A battery with a domed end of 60 mm radius slides into the stern of an underwater vehicle, and this strap presses it home without rattle, with about 17 N. From the dome's centre, it hangs on two 3 mm pins 68.5 mm above and 14 mm aft, either side of a latch 41.4 mm wide and ending 25.5 mm from the middle. A 3 mm pin, 45 mm long, 73.5 mm below and 17 mm aft, holds its lower end; the pin's middle 18.7 mm is taken. The bracket's mouth round the dome ends 26 mm aft of the dome's centre, where its rim has an outer radius of 63.3 mm. Opening the latch first lifts the strap off that pin; it then swings up by about 95 degrees. Two soft pads, 28 x 5.5 x 4.5 mm, go between strap and dome, where the room is to be 1 mm less than their thickness, and a folded pull ring, 34.5 mm wide and hanging 31.3 mm below the axis, must stay free. It works wet, 1,500 a year.

The strap is also a spring, so it must keep its stiffness in water. PBT with 30% glass takes up far less water than nylon, and moulding forms shell, arms and hooks in one piece.

- **Shell:** 56 mm wide and 2.5 mm thick, curved to 72 mm inside. Its centre is set so that 3.5 mm remain over the dome at the pads, 1 mm less than their thickness; strap and pads share that as they give.
- **Window:** 38 by 52 mm, round the pull ring. It takes most of the middle away, so a rib under each edge gives back stiffness.
- **Force:** with an estimated 28 N/mm for the strap, 96 N/mm for the pads and 0.2 mm lost in the pivots, about 17 N remains. This is to be measured.
- **Arms:** two, outside the latch, bored 3.3 mm to run on the pins.
- **Hooks:** two, either side of the pin's occupied middle. They are open, so the latch's movement alone lifts them off, and a ramp guides them back on.

A slide on each side of the mould forms an arm and a hook.

CAD program (FreeCAD, mm):

```python
"""Pressure plate. Y is up and Z runs aft; the dome's centre lies on the Z axis, at Z = 188."""

import FreeCAD as App
import Part
from FreeCAD import Vector
from math import copysign, radians, sqrt, tan

DRAFT = 1
STERN_MOUTH = (63.3, 214)
PLATE_PIVOT = (68.5, 202)
HOOK_PIN = (-73.5, 205)
PIN_BORE = 3.3
ARM_X = (21, 25.5)
HOOK_X = (17.5, 22)
HOOK_R = 3.8
HOOK_JAW = (3, 5.8)
PLATE_W, PLATE_R, PLATE_T, PLATE_WINDOW, PLATE_CENTRE = 56, 72, 2.5, 19, 179
PLATE_RIB_X, PLATE_RIB_R, PLATE_RIB_CENTRE = 25.2, 76, 171.2  # a rib under each edge


def outline(points, x):
    """A face bounded by lines and arcs; a positive radius turns left."""
    edges = []
    for a, b in zip(points[-1:] + points, points):
        start, end = Vector(x, a[0], a[1]), Vector(x, b[0], b[1])
        chord = end - start
        if len(b) == 3:
            rise = copysign(abs(b[2]) - sqrt(max(b[2] ** 2 - chord.Length ** 2 / 4, 0)), b[2])
            middle = (start + end) * 0.5 + Vector(0, chord.z, -chord.y).normalize() * rise
            edges.append(Part.Arc(start, middle, end).toShape())
        else:
            edges.append(Part.LineSegment(start, end).toShape())
    return Part.Face(Part.Wire(edges))


def wedge(x0, x1, y0, y1, start, end, draft=DRAFT):
    """A rib or block along Z that has its sizes at start and grows toward end by the draft."""
    grow = abs(end - start) * tan(radians(draft))
    wires = []
    for g, z in ((0, start), (grow, end)):
        corners = [Vector(x0 - g, y0 - g, z), Vector(x1 + g, y0 - g, z), Vector(x1 + g, y1 + g, z), Vector(x0 - g, y1 + g, z)]
        wires.append(Part.makePolygon(corners + corners[:1]))
    return Part.makeLoft(wires, True, True)


def across(points, x0, x1):
    """An outline in (Y, Z), drawn out along X."""
    return outline(points, x0).extrude(Vector(x1 - x0, 0, 0))


def ball(radius, z):
    """A sphere on the Z axis, with its seam level with its centre."""
    return Part.makeSphere(radius, Vector(0, 0, z), Vector(0, 1, 0))


PLATE_EDGE = STERN_MOUTH[1] + 1.5

(y, z), (hook_y, hook_z), gap = PLATE_PIVOT, HOOK_PIN, PIN_BORE / 2
edge, outer = PLATE_EDGE, PLATE_R + PLATE_T
arm = [(y - HOOK_R, z), (y + HOOK_R, z, HOOK_R), (56.5, edge + 5, 19), (56.5, edge + 1), (62, edge - 2.5)]
straight, tip = (hook_y - reach for reach in HOOK_JAW)
hook = [(tip, hook_z - HOOK_R), (hook_y, hook_z - HOOK_R), (hook_y + HOOK_R, hook_z, HOOK_R), (hook_y + 5.4, edge), (hook_y + 13, edge), (hook_y + 23, edge + 11.5), (hook_y + 1, edge + 3.5),
        (straight, hook_z + gap + 3), (hook_y - 1, hook_z + gap + 1.5), (hook_y + gap, hook_z + 1.5, -3), (hook_y + gap, hook_z), (hook_y, hook_z - gap, -gap), (straight, hook_z - gap), (tip, hook_z - HOOK_R + 0.8)]

# the dome, hollowed to the ribs and then deeper between them
plate = ball(outer, PLATE_CENTRE).common(wedge(-PLATE_W / 2, PLATE_W / 2, -80, 80, edge - 1, 255, -DRAFT))
plate = plate.common(Part.makeBox(200, 200, 100, Vector(-100, -100, edge)))
plate = plate.cut(ball(PLATE_RIB_R, PLATE_RIB_CENTRE))
plate = plate.cut(ball(PLATE_R, PLATE_CENTRE).common(wedge(-PLATE_RIB_X + 0.3, PLATE_RIB_X - 0.3, -80, 80, 255, edge - 1)))

# the pull ring hangs in this window
w = PLATE_WINDOW
window = Part.Wire([
    Part.Arc(Vector(w, 0, edge), Vector(0, w, edge), Vector(-w, 0, edge)).toShape(),
    Part.LineSegment(Vector(-w, 0, edge), Vector(-w, -14, edge)).toShape(),
    Part.Arc(Vector(-w, -14, edge), Vector(0, -14 - w, edge), Vector(w, -14, edge)).toShape(),
    Part.LineSegment(Vector(w, -14, edge), Vector(w, 0, edge)).toShape(),
])
plate = plate.cut(Part.Face(window).extrude(Vector(0, 0, 50)))

for i in (1, -1):
    plate = plate.fuse(across(arm, *(i * x for x in ARM_X)))
    plate = plate.fuse(across(hook, -30, 30).common(wedge(*sorted((i * (HOOK_X[0] - 0.3), i * HOOK_X[1])), -80, -40, hook_z - 5, edge + 20, -DRAFT)))
plate = plate.removeSplitter()
for x, y0, y1 in ((ARM_X[0], 50, 80), (HOOK_X[0], -80, -50)):
    plate = plate.cut(wedge(-x, x, y0, y1, edge, 180, 0.6))  # draft between the arms and between the hooks
plate = plate.cut(Part.makeCylinder(gap, 60, Vector(-30, y, z), Vector(1, 0, 0)))

result = plate.removeSplitter()
Part.show(result)
```
